- The job: turn the hollow input shaft of a robot's base reducer from a toothed belt.
- All stations run from the shaft's end face, away from the reducer.
- The shaft is 45 mm outside and stands 5 mm out of the reducer's case. Its end has four M3 threads, 7 mm deep, on a 40.5 mm circle.
- A cable tube, 32 mm outside, passes right through the shaft and must not be touched. It turns slowly while the shaft runs at 3,000 rpm.
- The HTD 5M belt is 15 mm wide and lies from 0 to 15 mm. The motor's pulley has 40 teeth, the ratio is 1:1, and it guards the edge away from the reducer.
- Peak torque 7.4 N m, reversing.
- Yearly need: 300.

The cable tube rules out a central screw, so four M3 screws hold the pulley to the shaft's end. At peak they share 7.4/0.02025 = 365 N, about 91 N each.

A recess 45 mm across and 3 mm deep fits over the shaft and centres the pulley; the screws only clamp. The 33 mm bore leaves 0.5 mm all round the tube.

The rim has 40 teeth and is 62.5 mm across. Its 2 mm flange is at the reducer end, opposite the motor pulley's, so the pair traps the belt. With the recess over the shaft, the flange stays 2 mm clear of the case.

It is turned from 6061 bar, toothed on the mill and anodised. The screws pass through 16 mm of solid metal, so M3 × 20 gives 4 mm of thread.

The model, in CadQuery:

```python
"""J1 input pulley.

Z = 0 is the flange's face, toward the reducer, and Z runs away from the reducer; the shaft's end face lies at Z = 3.
"""

import math
import cadquery as cq

LEAD_IN = 0.5
CLEAR = {3: 3.4}
HTD_5M = dict(pitch=5, line=0.57, groove=3.2, deep=2.2, tip=0.5, flank=6)
J1_BELT = dict(form=HTD_5M, teeth=40, high=19, lip=2)
PULLEY_RIM = 2.5
J1 = dict(shaft=45, end=152, pulley=136, pulley_circle=40.5, pulley_screw=3, tube=(32, 27, 54, 122))
J1_INPUT_RECESS = (J1["shaft"], J1["end"] - J1["pulley"] - J1_BELT["high"])


def polar(radius, angle, at=(0, 0)):
    return (at[0] + radius * math.cos(math.radians(angle)), at[1] + radius * math.sin(math.radians(angle)))


def outside_radius(form, teeth):
    return teeth * form["pitch"] / math.tau - form["line"]


def groove(form, teeth, turn=0):
    """The arcs of one HTD groove, each as start, middle and end: a round root, flared flanks, and a radius on the tip to each side."""
    r, half, tip = outside_radius(form, teeth), form["groove"] / 2, form["tip"]
    root, tips = r - form["deep"] + half, r - tip
    aside = form["flank"] + math.degrees(math.asin((half + tip - root * math.sin(math.radians(form["flank"]))) / tips))
    land, flank = 180 / teeth, 90 - form["flank"]
    before, bottom, after = polar(tips, turn - aside), polar(root, turn), polar(tips, turn + aside)
    return [
        [polar(tip, turn + a, before) for a in (-land, (flank - land) / 2, flank)],
        [polar(half, turn + a, bottom) for a in (flank - 180, 180, 180 - flank)],
        [polar(tip, turn + a, after) for a in (-flank, (land - flank) / 2, land)],
    ]


def toothed_rim(form, teeth, z0, z1):
    arcs = [arc for k in range(teeth) for arc in groove(form, teeth, 360 * k / teeth)]
    rim = cq.Workplane("XY", origin=(0, 0, z0)).moveTo(*arcs[0][0])
    for k, (start, middle, end) in enumerate(arcs):
        if k:
            rim = rim.lineTo(*start)
        rim = rim.threePointArc(middle, end)
    return rim.close().extrude(z1 - z0)


form, teeth, lip, high = J1_BELT["form"], J1_BELT["teeth"], J1_BELT["lip"], J1_BELT["high"]
bore = J1["tube"][0] + 1
flange = round(outside_radius(form, teeth) + PULLEY_RIM)

result = (
    cq.Workplane("XY")
    .circle(flange)
    .extrude(lip)
    .union(toothed_rim(form, teeth, lip, high))
    .faces("<Z")
    .workplane(origin=(0, 0, 0))
    .cboreHole(bore, J1_INPUT_RECESS[0], -J1_INPUT_RECESS[1])
    .faces("<Z")
    .workplane(origin=(0, 0, 0))
    .polarArray(J1["pulley_circle"] / 2, 45, 360, 4)
    .hole(CLEAR[J1["pulley_screw"]])
)

# lead-ins of the recess and the bore
result = result.faces("<Z").edges(cq.selectors.RadiusNthSelector(0)).chamfer(LEAD_IN)
result = result.faces(">Z").edges("%CIRCLE").edges(cq.selectors.RadiusNthSelector(-1)).chamfer(LEAD_IN)
```
